Three cables, 18, 6 and 6 mm thick and 38 mm wide side by side, come down through the middle of a steered wheel's turning plate and run off along the axle's direction, just under the plate. The tyre, 90 mm wide, spins directly beneath them, with its top 32 mm below the plate. Keep the cables off the tyre. Two ribs under the plate, 162 mm apart between their faces, stand either side of the space. Everything but the spinning tyre turns with the plate, and the tyre throws up grit and water. We need 36 a year.

Of the 32 mm between plate and tyre, the thickest cable takes 18, so the guard has to be thin and must not sag. A hat section of 2 mm galvanised sheet is stiff for its height and needs no paint.

It is 25 mm high. That leaves 23 mm inside for the 18 mm cable, and 7 mm between the guard and the tyre. The trough is 92 mm wide inside, which leaves 27 mm on each side of the cables. Its length of 90 mm covers the tyre's full width.

The flanges bring it to 152 mm overall, 5 mm clear of each rib. One M5 screw through each flange holds it up to the plate. The laser cuts the blank with both holes, and four folds finish it.

The model, in FreeCAD:

```python
"""Cable shield. Lies under the turning plate, between the cables and the tyre.

The plate's underside is at z = 25, and the axle's direction is X.
"""

import math

import FreeCAD as App
import Part
from FreeCAD import Vector

CLEAR = {3: 3.4, 4: 4.5, 5: 5.5, 6: 6.6, 8: 9, 10: 11, 12: 13.5, 16: 17.5, 20: 22}
ENDS = (-1, 1)
WHEEL_W = 90
SHIELD_W, SHIELD_H, SHIELD_L, SHIELD_T, SHIELD_BEND, SHIELD_FLANGE, SHIELD_SCREW_X = 96, 25, WHEEL_W, 2, 2.5, 28, 66
SHIELD_SCREWS = [(s * SHIELD_SCREW_X, 0) for s in ENDS]


def folded(path, t, radius):
    """The section of a sheet that is folded square along a path through its middle."""
    path = [Vector(0, y, z) for y, z in path]
    ways = [(b - a).normalize() for a, b in zip(path, path[1:])]
    normals = [Vector(0, -w.z, w.y) for w in ways]
    shifts = [normals[0], *(a + b for a, b in zip(normals, normals[1:])), normals[-1]]
    sides = [[p + s * (side * t / 2) for p, s in zip(path, shifts)] for side in (1, -1)]
    outlines = []
    for points, left in zip(sides, (True, False)):
        edges = []
        start = points[0]
        for k in range(1, len(path) - 1):
            turns_left = ways[k - 1].cross(ways[k]).x > 0
            r = radius if turns_left == left else radius + t
            a = points[k] - ways[k - 1] * r
            b = points[k] + ways[k] * r
            middle = a + ways[k] * r + (ways[k - 1] - ways[k]) * (r / math.sqrt(2))
            edges.append(Part.LineSegment(start, a).toShape())
            edges.append(Part.Arc(a, middle, b).toShape())
            start = b
        edges.append(Part.LineSegment(start, points[-1]).toShape())
        outlines.append(edges)
    first, last = [Part.LineSegment(sides[0][k], sides[1][k]).toShape() for k in (0, -1)]
    return Part.Face(Part.Wire([*outlines[0], last, *reversed(outlines[1]), first]))


def bore(shape, d, z0, z1, spots=((0, 0),)):
    return shape.cut([Part.makeCylinder(d / 2, z1 - z0, Vector(x, y, z0)) for x, y in spots])


def u_path(width, height, t):
    """The middle line of a trough whose underside lies on z = 0."""
    y = (width - t) / 2
    return [(-y, height), (-y, t / 2), (y, t / 2), (y, height)]


def hat_path(span, height, flange, t):
    """The middle line of a trough with a flange turned out at the top of each wall."""
    top = height - t / 2
    return [(-span / 2 - flange, top), *u_path(span, top, t), (span / 2 + flange, top)]


SHIELD_PATH = hat_path(SHIELD_W, SHIELD_H, SHIELD_FLANGE, SHIELD_T)

section = folded(SHIELD_PATH, SHIELD_T, SHIELD_BEND)
shield = section.translated(Vector(-SHIELD_L / 2, 0, 0)).extrude(Vector(SHIELD_L, 0, 0))
shield = bore(shield, CLEAR[5], SHIELD_H - SHIELD_T, SHIELD_H, [(y, x) for x, y in SHIELD_SCREWS])

result = shield
Part.show(result)
```
